A camera ball in an aircraft's nose tilts between two arms; design the arm. One part should serve both sides.

Measure from the ball's centre. The ball has a radius of 58 mm and flat sides 42 mm out. On the tilt axis a metal trunnion ends in a 34 mm flange, its outer face 47 mm out, with three M3 threads on a 27 mm circle. Cables leave through its 12 mm spigot, 2 mm proud, and go aft. Behind the ball a round cup, 59.6 mm in inner and 62 in outer radius, starts 26 mm aft. It has screw holes for 2.9 mm tapping screws 35 mm aft, 15° above and below the tilt axis. A peg on one of the ball's flat sides, 5 mm thick and 5 mm proud, 26 mm from the axis, stands straight aft of it at mid-range. Stop it 2° beyond ±60°. Stay within a 64 mm radius. Launch loads the ball with 70 N aft. 400 a year.

The arm is a piece of a hollow ball with bosses, ribs and cable ways inside. At 400 a year that suits powder-printed PA12, which needs no tool and no draft.

The dish has a 62 mm radius outside, flush with the cup, and 2.4 mm of wall, so the camera ball turns 1.6 mm clear of the wall. It has 1.3 mm at the thicker root of the tongue and, at the least, 1 mm between its flat sides and the ribs. A 36 mm hub stands on the trunnion's flange. Three M3 × 8 screws reach it through deep counterbores, with 4 mm of plastic under their heads. A 12.2 mm pocket on the axis centres on the spigot and takes the cables, and a 6 mm hole leads them aft.

At the rear a tongue slides into the cup with 0.15 mm of play and is held by two tapping screws in 7 mm bosses.

Two ribs, 2.4 mm thick, catch the peg. Allowing for the thickness of peg and rib, they stand 70° each side of straight aft. They are symmetric, so the arm fits either side.

The model, in build123d:

```python
"""Fork cheek. A dished side of the fork, with a tongue that is screwed inside the cup. Its two ribs stop the ball's peg 2 degrees past the range."""

import math
from typing import NamedTuple
from build123d import *

BALL_HALF = 42
FORK_R = 62
FORK_BACK = 70
FORK_SEAM = 26
FORK_WALL = 2.4
TRUNNION_PCD = 27
X = Vector(1, 0, 0)
Y = Vector(0, 1, 0)
ON_BASE = (Align.CENTER, Align.CENTER, Align.MIN)
PITCH = {2: 0.4, 2.5: 0.45, 3: 0.5, 4: 0.7, 5: 0.8, 6: 1.0, 8: 1.25, 10: 1.5, 16: 2.0, 9.73: 0.907}


class Bore(NamedTuple):
    """A drilled hole from its mouth: plain, tapped or reamed, with a countersink's diameter or a counterbore's (diameter, depth)."""
    at: tuple
    along: Vector
    d: float
    deep: float
    tap: bool = False
    through: bool = True
    ream: bool = False
    sink: float = 0
    counter: tuple = ()

    def seat(self, lift=0.0):
        """Where a screw's head bears."""
        return facing(Vector(self.at) - self.along * (lift - (self.counter[1] if self.counter else 0)), -self.along)


def facing(at, way):
    return Location(Plane(Vector(at), z_dir=Vector(way)))


def ring_of(radius, count, start=0):
    return [(radius * math.cos(a), radius * math.sin(a)) for a in (math.radians(start + 360 * k / count) for k in range(count))]


def outline(points, radius=0, mode=Mode.ADD):
    """Adds a polygon, with rounded corners if a radius is given, to the open sketch."""
    turn = sum(a[0] * b[1] - a[1] * b[0] for a, b in zip(points, [*points[1:], points[0]]))
    face = Face(Wire.make_polygon(points if turn > 0 else points[::-1]))
    add(face.fillet_2d(radius, face.vertices()) if radius else face, mode=mode)


def block(x, y, z, mode=Mode.ADD):
    """Adds the box that spans these three ranges to the open part."""
    with Locations((min(x), min(y), min(z))):
        Box(*(abs(b - a) for a, b in (x, y, z)), align=Align.MIN, mode=mode)


def peg(at, way, d, length, mode=Mode.ADD):
    with Locations(facing(at, way)):
        Cylinder(d / 2, length, align=ON_BASE, mode=mode)


def drill(bores):
    """Cuts these holes in the open part; a blind tapped hole has its core drilled three pitches deeper."""
    cutters = []
    for b in bores:
        mouth = Plane(Vector(b.at), z_dir=b.along)
        cutters.append(Solid.make_cylinder(b.d / 2, b.deep, mouth))
        if b.tap and not b.through:
            cutters.append(Solid.make_cylinder(round(b.d - PITCH[b.d], 1) / 2, b.deep + 3 * PITCH[b.d], mouth))
        if b.counter:
            cutters.append(Solid.make_cylinder(b.counter[0] / 2, b.counter[1], mouth))
        if b.sink:
            cutters.append(Solid.make_cone(b.sink / 2, 0, b.sink / 2, mouth))
    if cutters:
        add(cutters, mode=Mode.SUBTRACT)


TRUNNION_X = BALL_HALF + 1
TRUNNION_SCREWS = [Bore((FORK_R + 2, -y, x), -X, 3.4, 17, counter=(6.4, FORK_R + 2 - TRUNNION_X - 8)) for x, y in ring_of(TRUNNION_PCD / 2, 3, 90)]
FORK_INSIDE = FORK_R - FORK_WALL
TILT, TILT_PEG_R, TILT_PEG_D, TILT_RIB_T = (-20, 100), 26, 5, 2.4
TILT_STOP = (TILT[1] - TILT[0]) / 2 + 2 + math.degrees(math.asin((TILT_PEG_D + TILT_RIB_T) / 2 / TILT_PEG_R))
FORK_CHEEK_SCREWS = [Bore((x * FORK_R, FORK_SEAM + 9, z * FORK_R), Vector(-x, 0, -z), 3.2, FORK_WALL + 0.1) for start in (15, -15) for x, z in ring_of(1, 2, start)]

with BuildPart() as piece:
    with BuildSketch():
        with BuildLine():
            RadiusArc((0, -FORK_R), (FORK_R, 0), -FORK_R)
            Polyline((FORK_R, 0), (FORK_R, FORK_SEAM), (FORK_INSIDE - 0.15, FORK_SEAM), (FORK_INSIDE - 0.15, FORK_SEAM + 16), (FORK_INSIDE - 4.5, FORK_SEAM + 16),
                     (FORK_INSIDE - 4.5, FORK_SEAM - 4), (FORK_INSIDE, FORK_SEAM - 9), (FORK_INSIDE, 0))
            RadiusArc((FORK_INSIDE, 0), (0, -FORK_INSIDE), FORK_INSIDE)
            Line((0, -FORK_INSIDE), (0, -FORK_R))
        make_face()
    revolve(axis=Axis.Y)
    block((-FORK_R, TRUNNION_X), (-FORK_R, FORK_BACK), (-FORK_R, FORK_R), Mode.SUBTRACT)
    for way in (1, -1):
        block((0, FORK_R), (FORK_SEAM, FORK_BACK), (way * 24, way * FORK_R), Mode.SUBTRACT)
    peg((TRUNNION_X + 4, 0, 0), X, 36, 11.5)
    with BuildSketch(*[Plane.XY.rotated((way * TILT_STOP, 0, 0)) for way in (1, -1)]):
        outline([(TRUNNION_X, 20), (TRUNNION_X, 42), (52, 31.5), (57.5, 20)])
    extrude(amount=TILT_RIB_T / 2, both=True)
    for b in FORK_CHEEK_SCREWS[::2]:
        peg(b.seat(-4).position, b.along, 7, 7)
    drill([*TRUNNION_SCREWS, Bore((TRUNNION_X + 4, 0, 0), X, 12.2, 9), Bore((TRUNNION_X + 9.5, 0, 0), Y, 6, 20), *[b._replace(d=2.3, deep=11) for b in FORK_CHEEK_SCREWS[::2]]])

result = piece.part
```
